In a servo gearbox, one gear's axis runs straight through a fixed hood that covers the motor's pinion. The wheel must take its drive low down, beside the hood, and turn a pinion above it. z = 0 is the wheel's underside; mm.

- Driving pinion: 11 teeth, module 0.3, 20°, shift +0.45, centre distance 9.20, teeth to z = 1.5
- Reduction 50:11
- Hood: 7.2 across, on the axis, top at z = 3.55
- Driven pinion: 10 teeth, module 0.4, 25°, shift +0.2; teeth turned down to 4.1 for 1.8 from its lower end at z = 3.6
- Neighbours, both 9.2 from the axis: a gear of radius 3.2 from z = 1.55 up; a wheel of radius 7.5 from z = 5.75 up
- Below: a wheel at z = −0.35
- 145 mN m at stall, 1,150 rpm, greased
- 30,000 a year

A flat wheel cannot pass the hood, so this one is a cup turned upside down. The toothed rim sits at the open lower end and the pinion is held in the web on top.

The bore is 8.0 mm, 0.4 mm clear of the hood on each side. With a 1.1 mm wall the cup is 10.2 mm across. It is 5.4 mm high and ends 0.35 mm below the wheel above it.

The rim has 50 teeth with a shift of −0.28 and is 1.2 mm thick, so it passes 0.35 mm under the neighbouring gear. It carries 35 mN m/1.65 mm = 21 N. 7075-T6 takes that at little mass, and hard anodising resists wear. The teeth are cut 0.045 mm thin to keep the mesh free.

The 1.8 mm web has a hole broached to the pinion's tooth form with 0.015 mm of grip, which keys the full 145 mN m. The blank is turned and drilled, then hollowed from the other end and hobbed.

The part in build123d (millimetres):

```python
"""Second wheel."""

from math import acos, cos, pi, radians, sin, tan
from typing import NamedTuple
from build123d import *

LEAD_IN = 0.3


class Gear(NamedTuple):
    module: float
    teeth: int
    shift: float = 0
    backlash: float = 0.015
    pressure_angle: float = 20

    @property
    def pitch_d(self):
        return self.module * self.teeth

    @property
    def tip_d(self):
        return self.pitch_d + 2 * self.module * (1 + self.shift)

    @property
    def root_d(self):
        return self.pitch_d - 2 * self.module * (1.25 - self.shift)


WHEEL_BACKLASH = 0.045  # the wheels' teeth are cut thin, so that no mesh binds with its seats at their closest
WHEEL_2 = Gear(0.3, 50, -0.28, WHEEL_BACKLASH)
PINION_2 = Gear(0.4, 10, 0.2, pressure_angle=25)


def involute(angle):
    return tan(angle) - angle


SPIGOT_2_D = 4.1
SPIGOT_GRIP = 0.015
WHEEL_2_T = 1.2
CUP_D, CUP_BORE, CUP_H, CUP_WEB = 10.2, 8.0, 5.4, 1.8  # the cup fits over the fixed hood


def level(z):
    return Plane.XY.offset(z)


def polar(radius, angle):
    return radius * cos(angle), radius * sin(angle)


def turned(*profile):
    """A solid of revolution about Z from (diameter, z) corners."""
    with BuildPart() as solid:
        with BuildSketch(Plane.XZ):
            with BuildLine():
                Polyline(*[(d / 2, z) for d, z in profile], close=True)
            make_face()
        revolve(axis=Axis.Z)
    return solid.part


def bore(d, z0, z1, lead=0):
    """The room of a hole that opens at z0 with a lead-in, and ends at z1."""
    way = 1 if z1 > z0 else -1
    mouth = [(d + 2 * lead, z0), (d, z0 + way * lead)] if lead else [(d, z0)]
    return turned((0, z0), *mouth, (d, z1), (0, z1))


def tooth_gaps(gear):
    """All gaps of an involute gear that has a tooth on +X; their roots are round."""
    alpha = radians(gear.pressure_angle)
    base, root, outer = gear.pitch_d / 2 * cos(alpha), gear.root_d / 2, gear.tip_d / 2 + 0.02
    tooth = (gear.module * (pi / 2 + 2 * gear.shift * tan(alpha)) - gear.backlash) / gear.pitch_d

    def flank(radius, side):
        half_gap = pi / gear.teeth - tooth - involute(alpha) + involute(acos(min(base / radius, 1)))
        return polar(radius, side * half_gap)

    foot = root + gear.module / 4
    start = max(base, foot)
    with BuildSketch() as gap:
        with BuildLine():
            for side in (1, -1):
                Spline(*[flank(start + (outer - start) * share, side) for share in (0, 0.15, 0.4, 0.7, 1)])
                if foot < base:
                    Line(flank(foot, side), flank(base, side))
            ThreePointArc(flank(foot, 1), (root, 0), flank(foot, -1))
            Polyline(flank(outer, 1), (outer + gear.module, 0), flank(outer, -1))
        make_face()
    with BuildSketch() as gaps:
        with PolarLocations(0, gear.teeth, start_angle=180 / gear.teeth):
            add(gap.sketch)
    return gaps.sketch


def teeth_cutter(gear, z0, z1):
    with BuildPart() as cutter:
        with BuildSketch(level(z0)):
            add(tooth_gaps(gear))
        extrude(amount=z1 - z0)
    return cutter.part


def toothed_hole(pinion, spigot_d):
    """The broached hole of a wheel, which grips the turned-down teeth of its pinion."""
    with BuildSketch() as hole:
        Circle((spigot_d - SPIGOT_GRIP) / 2)
        add(tooth_gaps(pinion), mode=Mode.SUBTRACT)
    return hole.sketch


def hole_mouth(pinion, z, way):
    """The lead-in of a toothed hole that opens at z and runs toward way."""
    return turned((0, z), (pinion.root_d + 2 * LEAD_IN, z), (0, z + way * (pinion.root_d / 2 + LEAD_IN)))


with BuildPart() as wheel:
    add(turned((0, 0), (WHEEL_2.tip_d, 0), (WHEEL_2.tip_d, WHEEL_2_T), (CUP_D, WHEEL_2_T),
               (CUP_D, CUP_H - LEAD_IN), (CUP_D - 2 * LEAD_IN, CUP_H), (0, CUP_H)))
    add(bore(CUP_BORE, 0, CUP_H - CUP_WEB, LEAD_IN), mode=Mode.SUBTRACT)
    add(teeth_cutter(WHEEL_2, 0, WHEEL_2_T), mode=Mode.SUBTRACT)
    extrude(toothed_hole(PINION_2, SPIGOT_2_D), amount=CUP_H, mode=Mode.SUBTRACT)
    add(hole_mouth(PINION_2, CUP_H, -1), mode=Mode.SUBTRACT)

result = wheel.part
```
